Under a drone, a load rack is carried at the four ends of its two level tubes, and each end needs a link up to the landing gear. Take the tube's axis as datum, x toward the outside, z up. The tube's end is a flat face with an M6 thread. The landing gear offers a parallel flat face on the other side of the link, with two M4 screws at x = -45, z = 57 and 99. A rivet head stands out of that face at (-24, 78). A full load of 40 kg plus the rack puts about 105 N on each link. It works outdoors; 480 a year.

Both neighbours are flat and parallel, so a flat plate between them does the job without a bend. It is laser cut from 3 mm 6061 and anodised.

The load hangs 45 mm to the side of the screws: 105 N x 45 mm = 4.7 N m. Beside the rivet the plate is only 25 mm wide, and even the full moment there gives 4,700 / (3 x 25² / 6) = 15 MPa. That leaves ample room for the jolt of a landing.

The outline runs as a slanting band from the screws to the tube, with rounded corners. One 6.6 mm hole takes the M6 screw and two of 4.5 mm take the M4 screws. Two screws 42 mm apart also stop the plate from turning. A 14 mm round bite in the edge clears the rivet head, so the plate lies flat on its seat.

The part in CadQuery (millimetres):

```python
"""Rack hanger. Its origin is the rack tube's axis. It is drawn lying flat: the brief's z (up) runs along the Y axis, and the thickness along the Z axis."""

import cadquery as cq

NODE_R = 448
CLEAR = {3: 3.4, 4: 4.5, 5: 5.5, 6: 6.6}  # ISO 273 clearance holes
SIDES = (1, -1)
LEG_X = NODE_R * 0.75
CROSS_Z = -112
TEE_BOSS = 21
RAIL_X = 360
RAIL_Z = -190
RACK_T = 3

x, z = LEG_X - TEE_BOSS - RAIL_X, CROSS_Z - RAIL_Z
result = (
    cq.Workplane("XY")
    .polyline([(x - 9, z + 30), (x + 12, z + 30), (14, 8), (14, -14), (-10, -14), (x - 9, z - 28)])
    .close()
    .extrude(RACK_T)
    .edges("|Z")
    .filter(lambda e: e.Center().y > 30)
    .fillet(8)
    .edges("|Z")
    .filter(lambda e: e.Center().y < 30)
    .fillet(12)
    .faces(">Z")
    .workplane(origin=(0, 0, 0))
    .pushPoints([(0, 0)])
    .hole(CLEAR[6])
    .pushPoints([(x, z + s * TEE_BOSS) for s in SIDES])
    .hole(CLEAR[4])
    .pushPoints([(x + TEE_BOSS + 2, z)])
    .hole(14)  # clears the landing gear's rivet head
)
```
